- Closes the rear of a drone's centre box, between two flat plates 50 mm apart, and ties their edges together.
- Datum: middle of the beam, on its line of screws. Each plate has M5 clearance holes at ±40 and ±110 mm along that line and is 2.5 mm thick; the screws are M5 × 10. The plates' edge lies 5 mm outside the line.
- An arm block stands at each end. Its side face crosses the line of screws 130.8 mm from the middle, at 47° to the beam's normal, spreading outward. Foam tape 2 mm thick on that face must be squeezed to 1.4 mm.
- The arms' moments go through blocks and plates, not through this piece.
- Spray must stay out. 120 a year; every gram counts.

Since the arms' moments bypass it, the beam needs depth for screws and little else. I saw it from 6061 bar, 10 × 50 mm, and mill it.

The ends are mitred at 47°, parallel to the blocks, with the 1.4 mm gap that squeezes the tape evenly over the full height. That makes it 257.6 mm long at mid-thickness.

Three pockets, 36 mm high and 8 mm deep, are milled from inside: two are 88 mm long, and the middle one 48 mm. They take out about 171 g and leave a 2 mm web outside, so the outer face stays closed to spray. Flanges 7 mm thick remain above and below, tapped right through for M5; the screws reach 7.5 mm in. The pocket corners are R7, for a stout cutter. Nothing is fastened in the middle 60 mm, so the third pocket lies there, with a 6 mm rib on each side. Left solid, that stretch would add about 36 g to a beam of 173 g.

The part in build123d (millimetres):

```python
"""Rear beam."""

import math
from build123d import *

def sin(angle):
    return math.sin(math.radians(angle))


def cos(angle):
    return math.cos(math.radians(angle))


def tan(angle):
    return math.tan(math.radians(angle))


ROTOR_XY = 654
ARM_ANGLE = 47
ARM_X = ROTOR_XY - ROTOR_XY / tan(ARM_ANGLE)
FRAME_X = 219
FRAME_H = 50
BEAM_T, BEAM_WEB, BEAM_FLANGE, BEAM_POCKET_R = 10, 2, 7, 7
END_BEAM_X = FRAME_X - BEAM_T / 2
END_POCKETS = [(-118, -30), (-24, 24), (30, 118)]
END_SCREWS = (-110, -40, 40, 110)
BLOCK_W = 70
TAPE_GAP = 1.4
END_BEAM_HALF = round(((END_BEAM_X - ARM_X) * sin(ARM_ANGLE) - BLOCK_W / 2 - TAPE_GAP) / cos(ARM_ANGLE), 1)
CAMERA_W = 46
CAMERA_H = 44
CAMERA_R = 4


def aim(at, way):
    """A place whose z points that way."""
    return Location(Plane(at, z_dir=way))


def section(points):
    """Half the section of a round piece: (diameter, z) all round."""
    return Plane.XZ * Face(Wire.make_polygon([(d / 2, z) for d, z in points]))


def drill(d, depth, at, way, point=False):
    """What a drill takes from a point of the surface inward."""
    tip = [(0, depth + 0.3 * d)] if point else [(0, depth)]
    return aim(at, way) * Solid.revolve(section([(0, 0), (d, 0), (d, depth), *tip]), 360, Axis.Z)


WINDOW_W, WINDOW_H, WINDOW_R = CAMERA_W + 2 * TAPE_GAP, CAMERA_H + TAPE_GAP, CAMERA_R + TAPE_GAP  # a camera's window in the front beam, which beam() also makes; the rear beam has none


def beam(half, mitre, pockets, above, below, window=False):
    """A flat bar along x, outer face to +y, mitred to the arm blocks and pocketed from inside."""
    lean = BEAM_T / 2 * tan(mitre)
    with BuildPart() as bar:
        with BuildSketch():
            Polygon((lean - half, -BEAM_T / 2), (half - lean, -BEAM_T / 2), (half + lean, BEAM_T / 2), (-half - lean, BEAM_T / 2), align=None)
        extrude(amount=FRAME_H / 2, both=True)
        with BuildSketch(Plane.XZ.offset(BEAM_T / 2)):
            for start, end in pockets:
                with Locations(((start + end) / 2, 0)):
                    RectangleRounded(end - start, FRAME_H - 2 * BEAM_FLANGE, BEAM_POCKET_R)
        extrude(amount=BEAM_WEB - BEAM_T, mode=Mode.SUBTRACT)
        if window:
            with BuildSketch(Plane.XZ):
                with Locations((0, -FRAME_H / 2)):
                    RectangleRounded(WINDOW_W, 2 * WINDOW_H, WINDOW_R)
            extrude(amount=BEAM_T, both=True, mode=Mode.SUBTRACT)
        for side, spots in ((1, above), (-1, below)):
            for x in spots:
                add(drill(5, BEAM_FLANGE + 1, (x, 0, side * FRAME_H / 2), (0, 0, -side)), mode=Mode.SUBTRACT)  # M5
    return bar.part


END_BEAM = (END_BEAM_HALF, ARM_ANGLE, END_POCKETS, END_SCREWS, END_SCREWS)

result = beam(*END_BEAM)
```
